Please design the front half of the gear case for a crane travel drive. It carries the whole 19 kg unit on the carriage. Datum: carriage face x = 0, positive away from the carriage; y sideways and z up from the middle of the bolts.

- Carriage: 65 mm bore at y 48 in a 12 mm plate; M10 holes at y ±108, z ±56.
- Output shaft at y 48: bearing 52 x 15 at x 2 to 17, located here both ways; lip seal 62 x 7 from x 21.5. A 38 mm pinion sticks out in front.
- Gear wheel on that shaft: 116 mm across, rim x 34 to 48, hub x 30 to 52.
- Rear case: joins at x 53; M8 threads at y ±62, z ±72; 6 mm dowels at (30, 73) and (-20, -73).

The bearing pushes sideways with 3.7 kN, three times that at starting. Grease inside, dust and splashes outside. 3,000 a year.

This piece locates the mesh on the carriage and holds the bearing, so it should be stiff and keep its seats when warm. I choose cast iron, sand cast, with main walls of 5 to 7 mm and drafted sides.

Only a boss round the spigot and four ears touch the carriage, so little area needs facing. Ribs 4 mm thick at the edge help to tie them together. The spigot is 65 h8 and 10 mm long, inside the 12 mm plate. The 11 mm ear holes leave the location to it. The ears are 17 mm thick.

The bearing sits against a 3 mm lip with a 46 mm opening, which passes the pinion. A circlip groove closes the other side. The seal's 62 mm seat is bored from the same side, in line with it.

Round the wheel the chamber leaves about 3.5 mm. The case screws enter from the carriage side, in 16 mm spot faces at x 21.6, so their heads stay clear of the plate.

CAD program (CadQuery, mm):

```python
"""Front case. Built with the shaft direction as z: x, y, z here are the brief's y, z, x, from the same origin."""

import math
import cadquery as cq

AXIS_Z = 82
OUT_Y = 48
SAND_STOCK = 2
DRAFT, POCKET_DRAFT, CAST_R = 1, 2, 3
EDGE_BREAK, FINE_BREAK = 0.5, 0.3  # chamfers on the cut edges that a hand meets; on narrow lands and the mouths of holes
PIN_GRIP = 0.015
FACE_X = 20
JOINT_X = 53
WALL = 5
BELLY_R, CORNER_R, CASE_BOLT_Y, CASE_BOLT_Z = 68, 10, 62, 72
CASE_BOLTS = [(sy * CASE_BOLT_Y, sz * CASE_BOLT_Z) for sy in (1, -1) for sz in (1, -1)]
SPOT_D, SPOT_X = 16, 21.6
DOWELS, DOWEL_D, DOWEL_L, DOWEL_OUT, DOWEL_BOSS_R = [(30, 73), (-20, -73)], 6, 16, 5.5, 8  # ISO 8734
EAR_Y, EAR_Z, EAR_R, EAR_HOLE, EAR_T = 108, 56, 11.5, 11, 17  # for M10 bolts, ISO 273
EARS = [(sy * EAR_Y, sz * EAR_Z) for sy in (1, -1) for sz in (1, -1)]
FLANGE_Y, FLANGE_IN_Y, FLANGE_IN_R = 117, 77, 59
BREAK_END_Y = 83  # the chamfer behind the ears runs out before the case's wall
RIB_X, RIB_T, FORK_Y, RIB_END, RIB_SLOPE_Z = 4, 4, -30, (90, 42), 64
BOSS_R, SPIGOT_D, SPIGOT_L = 37.5, 65, 10  # the spigot, masked and left bare, is h8 in the carriage's bore
SEAL_BOSS_R, SEAL_BOSS_X, LIP_D, LIP_X = 36, 29, 46, -1
B6205 = (25, 52, 15)
B6205_X = 2
OUT_SEAL = (25, 62, 7)
OUT_SEAL_X = 21.5
CLIP = {15: (14.3, 1.1, 1, 2.2, 3.6), 22: (21, 1.3, 1.2, 2.8, 4.2), 25: (23.9, 1.3, 1.2, 3, 4.4), 35: (37, 1.6, 1.5, 3.4, 5.4), 52: (55, 2.15, 2, 4.7, 6.7)}
CLEAR = {4: 4.5, 5: 5.5, 6: 6.6, 8: 9}


def tan(degrees):
    return math.tan(math.radians(degrees))


def polar(r, degrees):
    return r * math.cos(math.radians(degrees)), r * math.sin(math.radians(degrees))


def belt(discs):
    """The outline of a belt round discs (x, y, r), given anticlockwise."""
    pairs = list(zip(discs, discs[1:] + discs[:1]))
    ways = [math.degrees(math.atan2(b[1] - a[1], b[0] - a[0]) - math.acos((a[2] - b[2]) / math.dist(a[:2], b[:2]))) for a, b in pairs]

    def on(d, way):
        x, y = polar(d[2], way)
        return d[0] + x, d[1] + y

    outline = cq.Workplane("XY").moveTo(*on(discs[0], ways[-1]))
    for k, (a, b) in enumerate(pairs):
        turn = (ways[k] - ways[k - 1]) % 360
        outline = outline.threePointArc(on(a, ways[k - 1] + turn / 2), on(a, ways[k])).lineTo(*on(b, ways[k]))
    return cq.Sketch().face(outline.close().val())


def turned(*corners):
    """A solid of revolution about z through corners (diameter, z)."""
    return cq.Workplane("XZ").polyline([(d / 2, z) for d, z in corners]).close().revolve(360, (0, 0), (0, 1))


def drafted(outline, start, end, draft=DRAFT, edge=0):
    """An outline at z = start, drawn to z = end with draft, its far edge rounded."""
    body = cq.Workplane("XY", origin=(0, 0, start)).placeSketch(outline).extrude(end - start, taper=draft)
    if edge:
        body = body.faces(">Z" if end > start else "<Z").edges().fillet(edge)
    return body


def disc(r, at=(0, 0)):
    return cq.Sketch().push([at]).circle(r).reset()


def outward(points):
    """Places at points, turned so that a circle there starts on its side away from the middle of the case."""
    return [cq.Location((y, z, 0), (0, 0, 1), math.copysign(90, z)) for y, z in points]


def blind_hole(d, depth):
    """A hole from z = 0 downward that ends in a drill's point."""
    return turned((0, 0), (d, 0), (d, -depth), (0, -depth - d / 2 * tan(20)))


def groove(d, z, way=1):
    """The corners of the groove for a circlip that bears on a face at z and lies on the side way of it."""
    floor, width = CLIP[d][:2]
    return [(d, z), (floor, z), (floor, z + way * width), (d, z + way * width)][::way]


def case_outline(grow=0.0):
    return belt([(side * y, side * z, r + grow) for side in (1, -1) for y, z, r in (
        (CASE_BOLT_Y, -CASE_BOLT_Z, CORNER_R), (OUT_Y, 0, BELLY_R), (CASE_BOLT_Y, CASE_BOLT_Z, CORNER_R))])


def chamber_outline():
    return (
        case_outline(-WALL - 1)
        .push(outward(CASE_BOLTS)).circle(CORNER_R, mode="s").reset()
        .push(outward(DOWELS)).circle(DOWEL_BOSS_R, mode="s").reset()
        .vertices()
        .filter(lambda v: any(math.dist((v.X, v.Y), at) < CORNER_R + 0.1 for at in CASE_BOLTS + DOWELS))
        .fillet(CAST_R + 2)
        .reset()
    )


def rib_pockets():
    """The hollows between boss, ribs and flange bars; those above and below the boss are open."""
    ribs = [((OUT_Y, -2 * AXIS_Z), (OUT_Y, 2 * AXIS_Z)), ((OUT_Y, 0), (FORK_Y, 0))]
    for side in (1, -1):
        ribs += [((FORK_Y, 0), (-RIB_END[0], side * RIB_END[1])), ((OUT_Y, 0), (RIB_END[0], side * RIB_END[1]))]
    y, z = FLANGE_IN_Y, AXIS_Z + CORNER_R
    round_y, round_z = OUT_Y + FLANGE_IN_R, math.sqrt(FLANGE_IN_R**2 - (FLANGE_IN_Y - OUT_Y) ** 2)
    hollow = (
        cq.Workplane("XY")
        .moveTo(y, z)
        .lineTo(-y, z)
        .lineTo(-y, round_z)
        .threePointArc((-round_y, 0), (-y, -round_z))
        .lineTo(-y, -z)
        .lineTo(y, -z)
        .lineTo(y, -round_z)
        .threePointArc((round_y, 0), (y, round_z))
        .close()
    )
    pockets = cq.Sketch().face(hollow.val()).push(outward([(OUT_Y, 0)])).circle(BOSS_R, mode="s").reset()
    for a, b in ribs:
        angle = math.degrees(math.atan2(b[1] - a[1], b[0] - a[0]))
        middle = ((a[0] + b[0]) / 2, (a[1] + b[1]) / 2)
        pockets = pockets.push([middle]).rect(math.dist(a, b), RIB_T, angle, mode="s").reset()
    return pockets.vertices().fillet(CAST_R + 1).reset()


EAR_FOOT_R = EAR_R - (FACE_X - RIB_X) * tan(DRAFT)
EAR_FACE_D, BOSS_FACE_D = (2 * (r - RIB_X * tan(POCKET_DRAFT) - EDGE_BREAK) for r in (EAR_FOOT_R, BOSS_R))


def flange_plate():
    return cq.Sketch().rect(2 * FLANGE_Y, 2 * EAR_Z)


def ear_bars():
    """The bars above and below the plate, which end in the ears."""
    return cq.Sketch().push([(0, EAR_Z), (0, -EAR_Z)]).slot(2 * EAR_Y, 2 * EAR_R).reset()


def flange_outline():
    """Plate and bars in one, as they show beyond the case."""
    tip, top = EAR_Y + EAR_R, EAR_Z + EAR_R
    neck = EAR_Z - math.sqrt(EAR_R**2 - (FLANGE_Y - EAR_Y) ** 2)
    flange = (
        cq.Workplane("XY")
        .moveTo(EAR_Y, top)
        .lineTo(-EAR_Y, top)
        .threePointArc((-tip, EAR_Z), (-FLANGE_Y, neck))
        .lineTo(-FLANGE_Y, -neck)
        .threePointArc((-tip, -EAR_Z), (-EAR_Y, -top))
        .lineTo(EAR_Y, -top)
        .threePointArc((tip, -EAR_Z), (FLANGE_Y, -neck))
        .lineTo(FLANGE_Y, neck)
        .threePointArc((tip, EAR_Z), (EAR_Y, top))
        .close()
    )
    return cq.Sketch().face(flange.val())


def front_case_casting():
    """Parts at the case's front wall."""
    top, floor, nose = JOINT_X + SAND_STOCK, FACE_X + WALL, -SPIGOT_L - SAND_STOCK
    case = (
        drafted(case_outline(), FACE_X, RIB_X)
        .union(drafted(flange_plate(), FACE_X, RIB_X))
        .union(drafted(ear_bars(), FACE_X, RIB_X))
        .cut(drafted(rib_pockets(), RIB_X, FACE_X, POCKET_DRAFT, CAST_R))
    )
    for side in (1, -1):  # the upright rib slopes down at both ends
        case = case.cut(
            cq.Workplane("YZ", origin=(OUT_Y, 0, 0))
            .polyline([(side * RIB_SLOPE_Z, RIB_X), (side * AXIS_Z, RIB_X), (side * AXIS_Z, FACE_X - 1)])
            .close()
            .extrude(2 * RIB_T, both=True)
        )
    for at in EARS:
        case = case.union(drafted(disc(EAR_FOOT_R, at), RIB_X, -SAND_STOCK, POCKET_DRAFT))
    cored = LIP_D - 2 * SAND_STOCK
    seal_boss = turned((0, floor), (2 * SEAL_BOSS_R + 6, floor), (2 * SEAL_BOSS_R, SEAL_BOSS_X), (0, SEAL_BOSS_X))
    core = turned((0, nose), (cored, nose), (cored - 2, FACE_X), (cored, SEAL_BOSS_X), (0, SEAL_BOSS_X))
    return (
        case
        .union(drafted(disc(BOSS_R, (OUT_Y, 0)), RIB_X, -SAND_STOCK, POCKET_DRAFT))
        .union(drafted(disc(SPIGOT_D / 2 + SAND_STOCK, (OUT_Y, 0)), -SAND_STOCK, nose))
        .union(drafted(case_outline(), FACE_X, top))
        .cut(drafted(chamber_outline(), top, floor, 1.5, CAST_R))
        .union(seal_boss.translate((OUT_Y, 0, 0)))
        .cut(core.translate((OUT_Y, 0, 0)))
    )


seat, seal, nose = B6205[1], OUT_SEAL[1], -SPIGOT_L
ear_chamfer = (
    cq.Workplane("XY", origin=(0, 0, EAR_T - FINE_BREAK))
    .rect(3 * FLANGE_Y, 3 * AXIS_Z)
    .extrude(FINE_BREAK)
    .cut(cq.Workplane("XY").box(2 * BREAK_END_Y, 4 * AXIS_Z, 4 * EAR_T))
    .cut(drafted(flange_outline(), EAR_T - FINE_BREAK, EAR_T, 45))
)

case = front_case_casting()
case = case.cut(cq.Workplane("XY", origin=(0, 0, JOINT_X)).rect(3 * FLANGE_Y, 3 * AXIS_Z).extrude(2 * SAND_STOCK))

# mounting face
case = case.cut(
    cq.Workplane("XY").rect(3 * FLANGE_Y, 3 * AXIS_Z).moveTo(OUT_Y, 0).circle(SPIGOT_D / 2).extrude(2 * nose)
)

# backs of the ears, for the bolt heads, flush with the case's wall
case = case.cut(
    cq.Workplane("XY", origin=(0, 0, EAR_T))
    .rect(3 * FLANGE_Y, 3 * AXIS_Z)
    .extrude(FACE_X)
    .cut(drafted(case_outline(), EAR_T, EAR_T + FACE_X, 0))
)

# housing seat of bearing 6205 and of the seal
housing = turned((0, 2 * nose), (SPIGOT_D, 2 * nose), (SPIGOT_D, nose + 1), (SPIGOT_D - 2, nose), (seat, nose), (seat, LIP_X), (LIP_D, LIP_X),
                 (LIP_D, B6205_X), (seat, B6205_X), *groove(seat, B6205_X + B6205[2]), (seat, OUT_SEAL_X), (seal, OUT_SEAL_X),
                 (seal, SEAL_BOSS_X - 0.5), (seal + 1, SEAL_BOSS_X), (0, SEAL_BOSS_X))
case = case.cut(housing.translate((OUT_Y, 0, 0)))
case = case.cut(ear_chamfer)

for place, d in (((OUT_Y, 0), BOSS_FACE_D), *((at, EAR_FACE_D) for at in EARS)):  # chamfers round the mounting faces
    case = case.cut(turned((d, 0), (d + 2, 0), (d + 2, 1)).translate((*place, 0)))

mouth = EAR_HOLE + 2 * FINE_BREAK
ear_hole = turned((0, 0), (mouth, 0), (EAR_HOLE, FINE_BREAK), (EAR_HOLE, EAR_T - FINE_BREAK), (mouth, EAR_T), (0, EAR_T))
for at in EARS:
    case = case.cut(ear_hole.translate((*at, 0)))

case = case.cut(cq.Workplane("XY").pushPoints(CASE_BOLTS).circle(SPOT_D / 2).extrude(SPOT_X))
case = case.cut(cq.Workplane("XY").pushPoints(CASE_BOLTS).circle(CLEAR[8] / 2).extrude(JOINT_X))
for at in DOWELS:
    case = case.cut(blind_hole(DOWEL_D - PIN_GRIP, DOWEL_L - DOWEL_OUT + 2).translate((*at, JOINT_X)))

case = case.newObject(case.faces(">Z").val().outerWire().Edges()).chamfer(EDGE_BREAK)
case = case.faces("<Z").edges(cq.selectors.RadiusNthSelector(0)).chamfer(EDGE_BREAK)
case = (
    case.edges("%CIRCLE")
    .filter(lambda e: abs(e.Center().z - FACE_X) < 0.01 and abs(e.radius() - SPOT_D / 2) < 0.01)
    .chamfer(FINE_BREAK)
)

result = case
```
